This rear shell closes the torso of a 260 mm toy robot and houses its battery. Datum: centreline, floor, seam plane; x across, y up, z rearward, in mm.

- Front shell: 71 wide at y 186, with a 0.8 lip. Its 4.6 posts, with 1.8 holes, pass the seam by 1 at (±17.5, 207), (±27.5, 180), (±18.5, 157).
- Cell 37 x 25 x 6, centred at (0, 178.5), rear face at z 14.6. Strap over it at z 7.8, holes at (0, 161.8) and (±6.6, 197.3).
- Charging socket at (0, 197.3): 6.4 square, shoulder at z 17.4, nose 5.4.
- Neck: 11.6 square stem; ears 16.4 x 8.8 at y 208.9 to 210.7; round flange, 16.6 across, resting on the shell at y 213.5.
- Arm pegs in the seam through (±31.5, 199.5), rising 17.5° outward: shank 5.8 to 7.6, flange 8.9 starting 7.4 inward. A 9 x 2 O-ring round each bears on the shell's side at (±31.5, 199.5).
- Pelvis: flange 37.2 wide, y 151.1 to 153.1; body below 32.8 wide, to z 11.
- Five drops from 850 mm; cell reached only with a tool.
- 200,000 a year.

Most neighbours lie in the seam, so the shell should trap them as it closes. Half bores with 0.2 mm of play take the arm pegs, a square notch takes the neck, and ribs form a groove for the pelvis flange. Boxed ribs behind the side walls carry the pegs' flanges, since the skin alone would flex there.

I mould it in ABS, which is tough enough for drops, with 1.8 mm walls and everything in line with one pull. Six tubes receive the front's posts. A 2.2 mm tapping screw sits in each, in a 4.6 mm well, with its head bearing 2.4 mm behind the seam. That keeps the cell behind a tool.

A rebate takes the front's lip and leaves a 0.9 mm rim outside. Ribs surround the cell with 0.6 mm of room and two more stop its rear face. Three bosses hold the strap; two of them flank the socket, so that the strap also backs it against the push of the plug.

CAD program (CadQuery, mm):

```python
"""Torso back."""

import math
import cadquery as cq

BIG_WALL = 1.8
PAST = 2.5  # a half body runs on this far past its parting, and is trimmed there
SCREW_D, PILOT_D, CLEAR_D = 2.2, 1.8, 2.4
BOSS_D, WELL_D, TUBE_D = 4.6, 4.6, 6.9
SPIGOT, SEAT = 1.0, 2.4  # a boss enters its well's tube by SPIGOT; the screw's head bears SEAT off the parting
LIP, RIM = 0.8, 0.9  # the inner edge of one shell stands so far into a rebate in the other, which keeps so thick a rim
PLAY = 0.2
NECK_D = 11.6
NECK_BORE = 8.4
NECK_FLANGE = 17
NECK_TOP = 220.1
NECK_FOOT = (208.9, 210.7)
NECK_SEAT = 213.5
NECK_EAR = (8.2, 4.4)
TORSO_ROWS = [(149, 0.02, 25.7, 21.7, 17), (154.5, 0, 25.9, 21.9, 17.2), (156.5, 0, 23.8, 20.4, 15.5), (161, 0, 28.6, 25, 18.5), (172, 0, 34.2, 29, 21.5), (186, 0, 35.7, 29, 22),
              (196, 0, 32.6, 28.3, 22), (205, 0, 29.8, 23, 20), (211, 0, 27.9, 15.5, 15), (213.3, -0.06, 22, 9, 10)]
TORSO_CREASES = (1, 2, 5)
TORSO_SCREWS = [(side * x, y) for side in (-1, 1) for x, y in ((17.5, 207), (27.5, 180), (18.5, 157))]
TORSO_LIPS = [(20, 40, 159, 191), (9.8, 18.6, 209, 216)]
COLLAR = (19.9, 24.6, 209.5, 215.2)
FLANK, FLANK_RISE = [(12.4, 161.6), (14.2, 165.9), (26.2, 173.8), (40, 174.2), (40, 160.6), (21, 159.8)], 0.6  # a raised band under each side of the chest
CELL_SIZE, CELL_AT, CELL_Z = (37, 25, 6), (0, 178.5), 14.6
SOCKET_AT = (0, 197.3)
SOCKET_W = 6.4
SOCKET_SHOULDER = 17.4
RETAINER_SCREWS = [(0, 161.8), (-6.6, SOCKET_AT[1]), (6.6, SOCKET_AT[1])]
RETAINER_Z = 7.8
PELVIS_PLAN = [(10, -18.8), (16.4, -14.4), (16.4, 9.2), (14, 11)]
PELVIS_FLANGE = (151.1, 153.1)
PELVIS_LEDGE = (18.6, -13.5, 9)
SHOULDER_X, SHOULDER_Z, SHOULDER_TILT = 31.5, 199.5, 17.5
PEG_LENGTH = 7.4
PEG = [(5.8, -PEG_LENGTH), (5.85, -5.3), (7.55, -2.6), (7.62, 1)]  # diameters along it
RING_SEAT = 0.07
SIDES = {-1: "right", 1: "left"}


def curve_through(frame):
    """The smooth curve that a frame of points pulls into shape."""
    spans = len(frame) - 3
    points = [eased(frame, k / spans) for k in range(spans + 1)]
    tangents = [(frame[1] - frame[0]) * 3, (frame[-1] - frame[-2]) * 3]
    return cq.Edge.makeSpline(points, tangents=tangents, parameters=[float(k) for k in range(spans + 1)], scale=False)


def eased(frame, t):
    """The point at t (0 to 1) on that curve."""
    degree = min(3, len(frame) - 1)
    spans = len(frame) - degree
    knots = [0] * degree + list(range(spans + 1)) + [spans] * degree
    k = min(int(t * spans), spans - 1)
    points = list(frame[k:k + degree + 1])
    for r in range(1, degree + 1):
        for j in range(degree, r - 1, -1):
            share = (t * spans - knots[j + k]) / (knots[j + k + degree + 1 - r] - knots[j + k])
            points[j] = points[j - 1] * (1 - share) + points[j] * share
    return points[degree]


def sunk(point, normals, depth):
    """The point that lies depth behind each of the facets that meet there."""
    mean = sum(normals, cq.Vector(0, 0, 0)).normalized()
    a, b, c = (sum((n * n.dot(e) for n in normals), e * 0.08) for e in (cq.Vector(1, 0, 0), cq.Vector(0, 1, 0), cq.Vector(0, 0, 1)))
    goal = sum(normals, mean * 0.08) * -depth
    return point + cq.Vector(goal.dot(b.cross(c)), a.dot(goal.cross(c)), a.dot(b.cross(goal))) * (1 / a.dot(b.cross(c)))


def hull(rings, wall, creases, blends):
    """Half of a sculpted body, lofted along Y through rings of points that run from rim to rim, and carried on past the parting.
    wall: how far inside the skin (outside, if negative); creases: rings with a sharp edge; blends: each ring's corner size."""
    net = [[cq.Vector(*p) for p in ring] for ring in rings]
    last, width = len(net) - 1, len(net[0])
    if wall:
        facet = {(i, j): (net[i + 1][j + 1] - net[i][j]).cross(net[i + 1][j] - net[i][j + 1]).normalized() for i in range(last) for j in range(width - 1)}
        ends = {i: (net[i][width // 2] - net[i][0]).cross(net[i][-1] - net[i][0]).normalized() * way for i, way in ((0, -1), (last, 1))}
        moved = []
        for i, ring in enumerate(net):
            row = []
            for j, p in enumerate(ring):
                normals = [facet[k] for k in ((i - 1, j - 1), (i - 1, j), (i, j - 1), (i, j)) if k in facet]
                if i in ends:
                    normals += [ends[i]] * 2
                row.append(sunk(p, normals, wall))
            moved.append(row)
        for i, normal in ends.items():
            moved[i] = [p - normal * ((p - net[i][0]).dot(normal) + wall) for p in moved[i]]
        net = moved

    def rim(p, q, z):
        return p + (q - p) * ((z - p.z) / (q.z - p.z))

    def wire(frame):
        return cq.Wire.assembleEdges([curve_through(frame), cq.Edge.makeLine(frame[-1], frame[0])])

    frames, past = [], PAST + wall / 2
    for i, ring in enumerate(net):
        size = max(blends[i] - wall / 3, 0.4)
        frame = [b + (q - b) * min(size / max((q - b).Length, 0.01), 0.33) for a, b, c in zip(ring, ring[1:], ring[2:]) for q in (a, b, c)]
        frames.append([rim(ring[0], ring[1], -past), rim(ring[0], ring[1], 0), *frame, rim(ring[-1], ring[-2], 0), rim(ring[-1], ring[-2], -past)])
    faces = [cq.Face.makeFromWires(wire(frames[0])), cq.Face.makeFromWires(wire(frames[-1]))]
    marks = [0, *creases, last]
    for a, b in zip(marks, marks[1:]):
        steps = 1 if b - a == 1 else 2 * (b - a) + 2
        loft = cq.Solid.makeLoft([wire([eased(column, k / steps) for column in zip(*frames[a:b + 1])]) for k in range(steps + 1)])
        faces += [face for face in loft.Faces() if len(face.Edges()) == 4]  # the sides, without the loft's end caps
    return cq.Solid.makeSolid(cq.Shell.makeShell(faces)).fix()


def ring(y, points, lean=0.0):
    """A ring at height y through (x, z) points; lean tilts it for draft."""
    return [(x, y + lean * z, z) for x, z in points]


def twin(half):
    """The points of a symmetric outline, from those of its right half."""
    return [*((-p[0], *p[1:]) for p in half if p[0]), *half[::-1]]


def outline(corners, z=0.0, inset=0.0, r=0.0):
    """A closed outline at height z, set in by inset, its corners rounded by r."""
    points = [cq.Vector(x, y, z) for x, y in corners]
    hand = math.copysign(1, sum(a.x * b.y - b.x * a.y for a, b in zip(points, points[1:] + points[:1])))
    turns = []
    for a, b, c in zip(points[-1:] + points[:-1], points, points[1:] + points[:1]):
        u, v = (b - a).normalized(), (c - b).normalized()
        b = b + cq.Vector(0, 0, hand).cross(u + v) * (inset / (1 + u.dot(v)))
        radius = r and max(r - inset * math.copysign(1, u.cross(v).z * hand), 0.15)
        reach = radius * math.tan(u.getAngle(v) / 2)
        turns.append((b - u * reach, u, b + v * reach))
    edges = []
    for (start, way, end), following in zip(turns, turns[1:] + turns[:1]):
        if (end - start).Length > 1e-6:
            edges.append(cq.Edge.makeTangentArc(start, way, end))
        edges.append(cq.Edge.makeLine(end, following[0]))
    return cq.Wire.assembleEdges(edges)


def stack(corners, *levels, r=0.0):
    """An outline carried through levels (z, inset)."""
    return cq.Solid.makeLoft([outline(corners, z, inset, r) for z, inset in levels], True)


def prism(corners, z0, z1, draft, r=0.0, inset=0.0):
    """An outline at z0, drawn to z1 and narrowing by draft degrees."""
    return stack(corners, (z0, inset), (z1, inset + abs(z1 - z0) * math.tan(math.radians(draft))), r=r)


def rect(x0, x1, y0, y1):
    return [(x0, y0), (x1, y0), (x1, y1), (x0, y1)]


def turned(profile, at=(0, 0)):
    """A round body about an upright axis at (x, y), from (diameter, z) steps."""
    points = [(0, profile[0][1]), *((d / 2, z) for d, z in profile), (0, profile[-1][1])]
    return cq.Workplane("XZ", origin=(at[0], at[1], 0)).polyline(points).close().revolve(360, (0, 0, 0), (0, 1, 0)).val()


def post(at, d, z0, z1, draft=0.6):
    """A boss or core pin, d across at its tip z0 and growing by its draft toward z1."""
    return turned([(d, z0), (d + 2 * abs(z1 - z0) * math.tan(math.radians(draft)), z1)], at)


def rib(x0, x1, y0, y1, z0, z1):
    """A rib whose edge stands at z0 and which thickens toward its root z1."""
    return prism(rect(x0, x1, y0, y1), z0, z1, -0.6)


def polar(radius, angle, about=(0, 0)):
    return about[0] + radius * math.cos(math.radians(angle)), about[1] + radius * math.sin(math.radians(angle))


def height(body, x, y):
    """How high a body stands over the point (x, y)."""
    line = cq.Edge.makeLine(cq.Vector(x, y, 0), cq.Vector(x, y, 100))
    return max(v.Z for v in line.intersect(body).Vertices())


def below():
    return cq.Workplane(origin=(0, 0, -50)).box(600, 600, 100).val()


def along_x(profile):
    """A round body about an axis along X, from (diameter, x) steps."""
    return turned(profile).rotate((0, 0, 0), (0, 0, 1), 20).rotate((0, 0, 0), (0, 1, 0), 90)


def along_y(profile):
    return turned(profile).rotate((0, 0, 0), (0, 0, 1), 70).rotate((0, 0, 0), (1, 0, 0), -90)


def mirrored(corners):
    """The corners of a symmetric outline, from those of its right half."""
    return [*corners, *((-x, y) for x, y in corners[::-1] if x)]


def both_sides(corners):
    return [corners, [(-x, y) for x, y in corners]]


def boss(at, tip=-SPIGOT, root=40):
    return post(at, BOSS_D, tip, root)


def pilot(at, tip, end, d=PILOT_D):
    """The hole for a tapping screw, with a lead-in and its core pin's draft."""
    return turned([(d + 0.5, tip - 0.5), (d + 0.5, tip), (d, tip + 0.3), (d - 0.021 * (end - tip), end)], at)


def under(skin, at, radius=1.2):
    """How far a core pin may reach toward the skin."""
    return min(height(skin, *polar(radius, a, at)) for a in (0, 90, 180, 270)) - 1.2


def pilot_under(skin, at, tip=-SPIGOT):
    """A pilot hole, cored up to just under the skin."""
    return pilot(at, tip, min(under(skin, at), tip + 18))


def tube(at, tip=-0.5):
    return post(at, TUBE_D, tip, 40)


def well(at, tip=0.0):
    return post(at, WELL_D, tip + SEAT, 45)


def well_floor(at, tip=0.0, play=CLEAR_D - SCREW_D):
    """The nest for the boss, and the screw's way through, each wider by play."""
    nest, clear = BOSS_D + play, SCREW_D + play
    return turned([(nest + 0.1, tip - 1), (nest, tip + SPIGOT), (clear, tip + SPIGOT), (clear, tip + SEAT + 0.5)], at)


def hole(at, d, z0=-60, z1=60):
    return turned([(d, z0), (d, z1)], at)


def rebates(wall, spans):
    """Strips along the shell's rim, behind its skin, within the spans."""
    parting = cq.Face.makeFromWires(outline(rect(-300, 300, -300, 300)))
    outer, inner = (parting.intersect(torso_hull(depth)) for depth in (RIM, wall + 0.3))
    rim = outer.cut(inner)
    strips = [face for span in spans for face in rim.intersect(cq.Face.makeFromWires(outline(rect(*span), inset=-0.2))).Faces()]
    return [cq.Solid.extrudeLinear(face.translate(cq.Vector(0, 0, -1)), cq.Vector(0, 0, LIP + 0.15 + 1)) for face in strips]


def on_both_sides(spans):
    return [*spans, *((-x1, -x0, y0, y1) for x0, x1, y0, y1 in spans)]


def torso_hull(wall=0.0):
    rings = []
    for y, lean, half, _, deep in TORSO_ROWS:
        rings.append(ring(y, twin([(half, 0), (half - deep * 0.03, deep * 0.47), (half * 0.8, deep * 0.82), (half * 0.44, deep * 0.99), (0, deep * 1.01)]), lean))
    return hull(rings, wall, TORSO_CREASES, [9] * len(rings))


def on_shoulder(side):
    """The frame of a shoulder in a torso half: X outward along its axis."""
    return cq.Location(cq.Vector(side * SHOULDER_X, SHOULDER_Z, 0), cq.Vector(0, 0, 1), 90 - side * (90 - SHOULDER_TILT))


def torso_notches():
    """The seats of the pelvis block and of the neck's square stem, and the bores of the shoulder pegs with a lead-in for their flanges."""
    bore = along_x([(d + PLAY, x) for d, x in ((PEG[0][0], -PEG_LENGTH - 0.5), *PEG[1:-1], (PEG[-1][0], 3))])
    lead_in = (
        cq.Workplane("XZ")
        .polyline([(-PEG_LENGTH - 1, -0.5), (0.75 - PEG_LENGTH, -0.5), (-0.15 - PEG_LENGTH, 1.7), (-PEG_LENGTH - 1, 1.7)])
        .close()
        .extrude(7, both=True)
        .val()
    )
    return [pelvis_seat(), prism(rect(-NECK_D / 2, NECK_D / 2, NECK_FOOT[1] - 1, NECK_TOP), -4, NECK_D / 2 + 0.1, 0.55, inset=-0.18),
            *(cut.moved(on_shoulder(side)) for side in SIDES for cut in (bore, lead_in))]


def pelvis_seat():
    wide = PELVIS_PLAN[1][0] + 0.25
    (narrow, deep), (_, turn) = [(x + 0.2, abs(y) + 0.25) for x, y in PELVIS_PLAN[:1:-1]]
    top = PELVIS_FLANGE[0] + 0.3
    return (
        cq.Workplane("XZ", origin=(0, top, 0))
        .polyline(mirrored([(wide + 0.2, -4), (wide, turn), (narrow, deep)]))
        .close()
        .extrude(top - 140)
        .val()
    )


def torso_fittings():
    """What stands out of a torso half: the seats of the neck and the shoulders, the collar's wings and the flanks."""
    neck = along_y([(NECK_FLANGE + 1, NECK_SEAT - 1.6), (NECK_FLANGE + 1, NECK_SEAT - 0.14), (NECK_BORE, NECK_SEAT)])
    x0, x1, y0, y1 = COLLAR
    wings = [stack(rect(side * x0, side * x1, y0, y1), (-PAST, 0), (10, 0.4), (14.5, 2), r=2.2) for side in SIDES]
    seats = [along_x([(13.4, -1.2), (13.4, RING_SEAT - 0.05), (7, RING_SEAT + 0.08)]).moved(on_shoulder(side)) for side in SIDES]
    raised = torso_hull(-FLANK_RISE)
    flanks = [prism(flank, 30, -1, -1, 0.6).intersect(raised) for flank in both_sides(FLANK)]
    return [neck, *wings, *seats, *flanks]


def torso_ribs():
    """A box behind each side wall carries the shoulder peg, a groove on each side the pelvis, and a pad under the top the neck's ears."""
    ledge, end = PELVIS_LEDGE[0], 0.06 - PEG_LENGTH
    boxes = [wall.moved(on_shoulder(side)) for side in SIDES for wall in (rib(end, end + 1.7, -5.7, 5.7, -1, 30), *(rib(end + 0.5, 2, way * 4.5, way * 5.6, -1, 30) for way in (-1, 1)))]
    grooves = [wall for side in SIDES for wall in (rib(side * (ledge + 0.3), side * (ledge + 1.4), PELVIS_FLANGE[0] - 1.5, TORSO_SCREWS[2][1], -1, 30),
                                                   rib(side * (ledge - 1.5), side * (ledge + 1), PELVIS_FLANGE[1] + 0.2, PELVIS_FLANGE[1] + 2.4, -1, 30))]
    return [*boxes, *grooves, rib(-NECK_EAR[0] - 0.5, NECK_EAR[0] + 0.5, NECK_FOOT[1] + 0.15, NECK_SEAT, -1, 30)]


skin, (long, wide, _), (x, y) = torso_hull(), CELL_SIZE, CELL_AT
bay = [rib(x + side * (long / 2 + 0.6), x + side * (long / 2 + 1.7), y - 2.5, y + 2.5, RETAINER_Z + 1.5, 30) for side in SIDES]
bay += [rib(x + side * 7, x + side * 14, y + way * (wide / 2 + 0.6), y + way * (wide / 2 + 1.7), RETAINER_Z + 1.5, 30) for side in SIDES for way in (-1, 1)]
bay += [rib(x + side * 10, x + side * 11.1, y - wide / 2 - 1, y + wide / 2 + 1, CELL_Z, 30) for side in SIDES]
socket = rect(SOCKET_AT[0] - SOCKET_W / 2, SOCKET_AT[0] + SOCKET_W / 2, SOCKET_AT[1] - SOCKET_W / 2, SOCKET_AT[1] + SOCKET_W / 2)

room = torso_hull(BIG_WALL).cut(
    *torso_ribs(), *map(tube, TORSO_SCREWS), *(boss(at, RETAINER_Z) for at in RETAINER_SCREWS), *bay, prism(socket, 13, 30, -0.6, 0.5, -1.5)
).clean()

shell = skin.fuse(*torso_fittings()).clean()
shell = shell.cut(room).clean()
shell = shell.cut(below(), *torso_notches()).clean()
shell = shell.cut(
    *map(well, TORSO_SCREWS), *map(well_floor, TORSO_SCREWS), *(pilot_under(skin, at, RETAINER_Z) for at in RETAINER_SCREWS),
    prism(socket, 12, SOCKET_SHOULDER, 0.6, 0, -0.15), hole(SOCKET_AT, 5.6, 15, 30), *rebates(BIG_WALL, on_both_sides(TORSO_LIPS))
).clean()

result = cq.Workplane(obj=shell)
```
